- Front wall of a box-shaped post that backs up a tree stem above a grapple.
- Seven toothed strips, each 136 mm wide and 9.5 mm thick, are welded across its front at 35 mm pitch; the lowest is centred 65 mm above the wall's foot.
- Behind it stand two side walls, 7.9 mm thick, their outer faces 136 mm apart.
- It fills the height between a foot plate and a cap plate: 327.9 mm.
- Worst load: a 1,500 kg stem lying on the strips when the head is tipped back, 14.7 kN.
- Bark, grit and rain on the front.
- Yearly need: 80.

The wall carries the strips' load across to the two side walls and is rubbed by bark between the strips. A laser-cut rectangle of 9.53 mm wear steel, 140 × 327.9 mm, does both.

The clear span between the side walls is about 120 mm. Taking the stem as a line load down the middle, over the 210 mm between the first and last strip, the bending stress is 14,700 × 120 / 4 / (210 × 9.53² / 6) = 139 MPa. That is low for steel of 450 HB, so there is margin for a crooked stem that rests on a few strips only.

At 140 mm the plate stands 2 mm proud of strips and side walls on each edge.

There are no holes or bends, so the piece goes from the laser straight to the welding jig.

The model, in FreeCAD:

```python
"""Support face."""

import FreeCAD as App
import Part
from FreeCAD import Vector

T10 = 9.53
AXIS_Z = 468  # slew axis, and the middle of the grip
FRAME_H = 300
DECK_HIGH = AXIS_Z + FRAME_H / 2
FRAME_TOP = DECK_HIGH + T10
COLUMN_W = 140
SUPPORT_Z, SUPPORT_TOP = FRAME_TOP + T10, 965

result = Part.makeBox(COLUMN_W, SUPPORT_TOP - SUPPORT_Z, T10, Vector(-COLUMN_W / 2, 0, 0))
Part.show(result)
```
